Each track motor of a pond crawler needs a dry housing that also carries its output shaft. z runs forward from the motor's front face; mm.

- Motor: 25 across, 52 long, slid in from behind by hand. Two screw heads, 5.5 across and 3 high, stand on its face 17 apart, above and below the axis. A 9 mm coupling turns in front, up to z 13.5.
- Bearings 8 x 16 x 5 start at z 14 and 24.5; a lip seal 8 x 16 x 4 starts at z 30. All go in from the front.
- A lid with an O-ring plugs the rear; its spigot is 25.1 across and 12.7 long.
- The hull holds the last 4 mm, up to z 34, in a 30.2 bore with two upright flats 22.2 apart. Cradles of 30.2 hold the rest.
- Torque: 1 N m at stall. Front bearing: 360 N.
- 0.5 m of water, 0 to 45 °C. Four a year.

Every hole is a possible leak, so the wall is passed only at the two ends, by shaft and lid. The pod is turned from acetal and bored from both ends. Flats and screw-head holes are milled.

The outside is 30 mm and the motor's bore 25.2 mm, which leaves a 2.4 mm wall. The bore runs 13 mm behind the motor to take the lid.

The motor needs no screws through the wall. Its two screw heads drop into blind holes 5.7 mm across and 3.5 mm deep. At stall each takes 1 / 0.017 = 59 N. Two flats, 22 mm apart on the nose, pass the torque to the hull.

The bearing seat is 15.95 mm, 0.05 mm under the rings. Acetal grows about 0.04 mm more than steel over 16 mm between 20 and 45 °C, so about 0.01 mm of grip is left at 45 °C. That is little, and has to be tested. A shoulder with a 14 mm hole stops the rear bearing, and a 10 mm chamber clears the coupling.

The part in FreeCAD (millimetres):

```python
"""Motor pod. Its wall is open only at the two ends, for shaft and lid. x points up."""

import FreeCAD as App
import Part
from FreeCAD import Vector

RIB_T = 4
TUBE_D = 50
POD_D = 30
POD_BORE = 25.2
POD_BACK = 65
POD_NOSE = 34
POD_AF = 22  # flats on the nose; in the hull's wall they take the motor's torque
CHAMBER_D, CHAMBER_L, POD_NECK_D = 10, 13, 14
BEARING_Z = (14, 24.5)
POD_SEAT_D = 15.95
MOTOR_SCREW_R = 8.5
STUD_HOLE_D, STUD_HOLE_L = 5.7, 3.5  # blind; the heads of two cap screws in the motor's face key it
UP = Vector(0, 0, 1)
SIDES = (1, -1)


def turn(profile):
    """An outline in r, z, revolved about z."""
    points = [Vector(x, 0, z) for x, z in profile]
    face = Part.Face(Part.makePolygon(points + points[:1]))
    return face.revolve(Vector(0, 0, 0), UP, 360)


def bore(shape, points, axis, d, depth):
    return shape.cut([Part.makeCylinder(d / 2, depth, Vector(*point), axis) for point in points])


def flats(shape, across, z0, z1):
    """Two flats on a round piece that stands on z, facing its y."""
    for s in SIDES:
        y0, y1 = sorted((s * across / 2, s * TUBE_D))
        shape = shape.cut(Part.makeBox(2 * TUBE_D, y1 - y0, z1 - z0, Vector(-TUBE_D, y0, z0)))
    return shape


MOTOR_SCREWS = [(s * MOTOR_SCREW_R, 0) for s in SIDES]

r, seat_r, rear = POD_D / 2, POD_SEAT_D / 2, BEARING_Z[0]
pod = turn([(POD_BORE / 2 + 0.45, -POD_BACK), (r, -POD_BACK), (r, POD_NOSE - 0.5), (r - 0.5, POD_NOSE), (seat_r + 0.3, POD_NOSE), (seat_r, POD_NOSE - 0.3), (seat_r, rear),
            (POD_NECK_D / 2, rear), (POD_NECK_D / 2, CHAMBER_L), (CHAMBER_D / 2, CHAMBER_L), (CHAMBER_D / 2, 0), (POD_BORE / 2, 0), (POD_BORE / 2, 1.2 - POD_BACK)])
pod = flats(pod, POD_AF, POD_NOSE - RIB_T, POD_NOSE)
pod = bore(pod, [(x, y, 0) for x, y in MOTOR_SCREWS], UP, STUD_HOLE_D, STUD_HOLE_L)

result = pod
Part.show(result)
```
